Water at up to 1.6 MPa and 32 L/s passes through this piece from a welded 304 elbow (76.1 mm outside, 64.9 mm bore) into a removable aluminium nozzle with a 54 mm bore. Counting from the elbow's weld, a 12 mm bracket with a 76.2 mm saddle must be located with its front face at 40 mm and welded there, and it brings an 800 N push at 95 mm from the axis; the nozzle has a 71.3 mm counterbore from 49.3 to 56 mm and an M70 × 2 thread beyond. At 67 mm the piece's end must press on a loose ring of 60 mm outside and 54 mm inside diameter; 300 a year.

One end is welded and the other unscrews, so the piece is turned from 304 to suit the elbow. The weld end is 76 mm outside with a 65 mm bore, which leaves a wall to match the elbow's. After 15 mm the bore narrows to 54 mm over 34 mm of length, a gentle 9° a side, and meets the nozzle without a step.

A 78 mm collar begins at 40 mm. Its shoulder stops the bracket in the right place before welding. In front of it a 71.2 mm land centres the nozzle and backs an O-ring in a groove 3.3 mm wide. Water can reach the thread, so it is greased; the seal keeps the water from getting out.

The M70 × 2 thread runs to the end at 67 mm, where the flat face clamps the loose ring. Pressure on the 71.3 mm seal pulls with 6.4 kN at most, a light load for about 10 mm of engaged thread.

The part in build123d (millimetres):

```python
"""Nozzle adaptor. z runs toward the nozzle, and the elbow's weld, the brief's datum, lies at z = 95."""

from build123d import *

EDGE_BREAK = 0.3  # on cut edges that a hand meets
ELBOW_R = 95
PIPE_D, BORE = 76, 65  # the turned end that is welded to the elbow
BRACKET_Z = 123
BRACKET_T = 12
NOZZLE_Z, NOZZLE_D, NOZZLE_BORE = 144, 78, 54
NOZZLE_THREAD = 70
NOZZLE_THREAD_END = 162
NOZZLE_SEAL_D = 71.3
NOZZLE_SEAL_Z = 146
NOZZLE_GROOVE_W = 3.3
NOZZLE_GROOVE_DEPTH = 2


def half_section(outline):
    with BuildSketch(Plane.XZ) as section:
        Polygon(*[(d / 2, z) for d, z in outline], align=None)
    return section.sketch


def groove(root_d, outer_d, z, width):
    return half_section([(root_d, z), (outer_d, z), (outer_d, z + width), (root_d, z + width)])


NOZZLE_SEAL_ROOT_D, NOZZLE_LAND_D = NOZZLE_SEAL_D - 2 * NOZZLE_GROOVE_DEPTH, NOZZLE_SEAL_D - 0.1  # the land centres the body and backs the seal
GUIDE_Z = BRACKET_Z + BRACKET_T  # the bracket is welded against a shoulder here
ADAPTOR_REAR = [(PIPE_D, ELBOW_R), (PIPE_D, GUIDE_Z), (NOZZLE_D - 2 * EDGE_BREAK, GUIDE_Z), (NOZZLE_D, GUIDE_Z + EDGE_BREAK)]
ADAPTOR_NOSE = [(NOZZLE_D, NOZZLE_Z - EDGE_BREAK), (NOZZLE_D - 2 * EDGE_BREAK, NOZZLE_Z), (NOZZLE_LAND_D, NOZZLE_Z), (NOZZLE_LAND_D, NOZZLE_SEAL_Z + 1),
                (NOZZLE_THREAD, NOZZLE_SEAL_Z + 2), (NOZZLE_THREAD, NOZZLE_THREAD_END - 1.5), (NOZZLE_THREAD - 3, NOZZLE_THREAD_END)]
ADAPTOR_BORE = [(NOZZLE_BORE, NOZZLE_THREAD_END), (NOZZLE_BORE, NOZZLE_Z), (BORE, ELBOW_R + 15), (BORE, ELBOW_R)]

with BuildPart() as adaptor:
    revolve(half_section(ADAPTOR_REAR + ADAPTOR_NOSE + ADAPTOR_BORE))
    revolve(groove(NOZZLE_SEAL_ROOT_D, PIPE_D, NOZZLE_SEAL_Z, NOZZLE_GROOVE_W), mode=Mode.SUBTRACT)

result = adaptor.part
```
